- Hangs the end of a small energy chain under a sliding arm plate.
- Datum: the plate's lower edge (heights) and its inner face (distances inward). The plate is 8 mm aluminium, and its edge can be tapped.
- The chain's end link has one M3 thread, 5 mm inward of the plate's inner face. Its top lies 27 mm below the edge.
- A neighbouring plate slides past, 13 mm inward. Its guide blocks pass 1.5 mm above the edge's height, between 3 and 13 mm inward.
- On the other side a rail stop passes 2 mm from the plate's outer face, down to 26.5 mm below the edge.
- Load: a few newtons of chain pull, reversing with each stroke.
- The arm must stay light.
- 600 a year.

The chain's screw sits beside the plate, not under it, so the part must reach inward as well as down. A solid block does both and can't twist as a thin bracket could.

It is a slice of 18 × 30 mm aluminium flat bar, sawn 27 mm long. It lies flush with the plate's outer face and reaches 10 mm inward, which leaves 3 mm to the sliding neighbour. The block weighs about 37 g.

Two M3 screws pass up through it into the plate's edge, 18 mm apart and on the plate's centre line, where the 8 mm edge leaves 2.5 mm of metal on each side. As a pair they stop the block from turning under the chain's pull.

The chain's own screw comes from above. Guide blocks pass 1.5 mm over it, and any raised head would be struck, so this hole is countersunk. Sawing and drilling are all it needs.

The part in build123d (millimetres):

```python
"""Chain hanger. Hangs under the sliding arm plate (stage 2 below), which lies toward +x.
The origin is on the axis of the chain's end screw, at the top of the end link, 27 below the plate's edge."""

from build123d import *

CLEAR = {3: 3.4, 4: 4.5, 5: 5.5, 6: 6.6, 8: 9, 10: 11, 12: 13.5}
UP = (0, 0, 1)
DOWN = (0, 0, -1)
CUT = Mode.SUBTRACT
WALL_X = (277, 285)
STAGE_X = {0: WALL_X, 1: (256, 264), 2: (235, 243), 3: (218, 222)}
STAGE_Z = {1: (345, 420), 2: (410, 448), 3: (318, 455)}
LEDGE = (16, 20, 2)
LEDGE_Z = 316
ARM_CHAIN = (9, 9)
ARM_CHAIN_R = 28
ARM_CHAIN_X = 230
HANGER = (18, 30)
HANGER_HOLES = 18


def aim(at, way, x=None):
    """The place at a point whose z points that way."""
    return Plane(origin=at, z_dir=way, x_dir=x).location


def block(x, y, z, mode=Mode.ADD):
    """A box between three pairs of limits."""
    with Locations((sum(x) / 2, sum(y) / 2, sum(z) / 2)):
        Box(abs(x[1] - x[0]), abs(y[1] - y[0]), abs(z[1] - z[0]), mode=mode)


def rods(d, spots, way, length, mode=Mode.ADD):
    with Locations(*[aim(p, way) for p in spots]):
        Cylinder(d / 2, length, align=(Align.CENTER, Align.CENTER, Align.MIN), mode=mode)


def drill(d, spots, way, depth):
    rods(d, spots, way, depth, CUT)


def countersink(m, spots, way, depth):
    """Clearance holes for ISO 10642 screws."""
    drill(CLEAR[m], spots, way, depth)
    with Locations(*[aim(p, way) for p in spots]):
        Cone(1.12 * m, 0.5 * m, 0.62 * m, align=(Align.CENTER, Align.CENTER, Align.MIN), mode=CUT)


ARM_CHAIN_Z = LEDGE_Z + LEDGE[2] + ARM_CHAIN[0] / 2 + ARM_CHAIN_R  # the middle of its bend
ARM_CHAIN_TOP = ARM_CHAIN_Z + ARM_CHAIN_R + ARM_CHAIN[0] / 2

(width, length), height, outer = HANGER, STAGE_Z[2][0] - ARM_CHAIN_TOP, STAGE_X[2][1] - ARM_CHAIN_X
with BuildPart() as part:
    block((outer - width, outer), (-length / 2, length / 2), (0, height))
    drill(CLEAR[3], [(sum(STAGE_X[2]) / 2 - ARM_CHAIN_X, s * HANGER_HOLES / 2, 0) for s in (-1, 1)], UP, height)
    countersink(3, [(0, 0, height)], DOWN, height)

result = part.part
```
